Five round flanges close openings in the skin of a robot that must stand a metre of muddy water, and each needs a static seal. A flange is 62 mm across. A raised ring on it, 41 mm across and 0.8 mm high, bears on the sheet metal round a 38.3 mm opening, so the gap outside that ring is always 0.8 mm. Four M5 screws cross the gap on a 49 mm circle, at 45° to the axes. On four flanges water stands outside the rim, and the screw holes lead into the dry side. These four also have a grease nipple and, opposite, a check plug in the rim, 7.5 mm from the face that the seal lies on. On the fifth, water reaches the opening and the screw holes, and the dry side lies beyond the rim. With 25 robots a year, 125 seals are needed.

The metal ring fixes the gap, so the seal's thickness alone decides how hard it is squeezed. A 1 mm sheet in a 0.8 mm gap is compressed by 20%, however tight the screws are. EPDM suits lasting contact with water, but mineral grease swells and softens it, and greasing can leave some on the rims of four flanges. The seals are therefore cut from NBR sheet, 1 mm thick, which stands both.

It is a flat ring, laser-cut from sheet, so it needs no mould. The outside follows the 62 mm flange. The inside is 41.2 mm, 0.1 mm clear of the raised ring all round, so that no rubber is caught under the metal contact. The screw holes are 5.2 mm, close round the M5 screws. Outside each hole 3.9 mm of rubber remains. That is the band that matters, since on all five flanges it alone lies between the water and the dry side. Inside the holes only 1.3 mm is left, which just holds the ring together while it is fitted.

CAD program (OpenSCAD, mm):

```openscad
// Carrier gasket.

$fn = 96;

GASKET = 1;  // NBR sheet, which stands water and grease
GASKET_STOP_D = 41;
CARRIER_D = 62;
CARRIER_SCREW_R = 24.5;

eps = 0.01;

module ring_of(r, count, start = 0) {
    for (k = [0 : count - 1])
        rotate(start + 360 * k / count)
            translate([r, 0])
                children();
}

difference() {
    cylinder(d = CARRIER_D, h = GASKET);
    translate([0, 0, -eps]) {
        cylinder(r = GASKET_STOP_D / 2 + 0.1, h = GASKET + 2 * eps);
        ring_of(CARRIER_SCREW_R, 4, 45)
            cylinder(r = 2.6, h = GASKET + 2 * eps);
    }
}
```
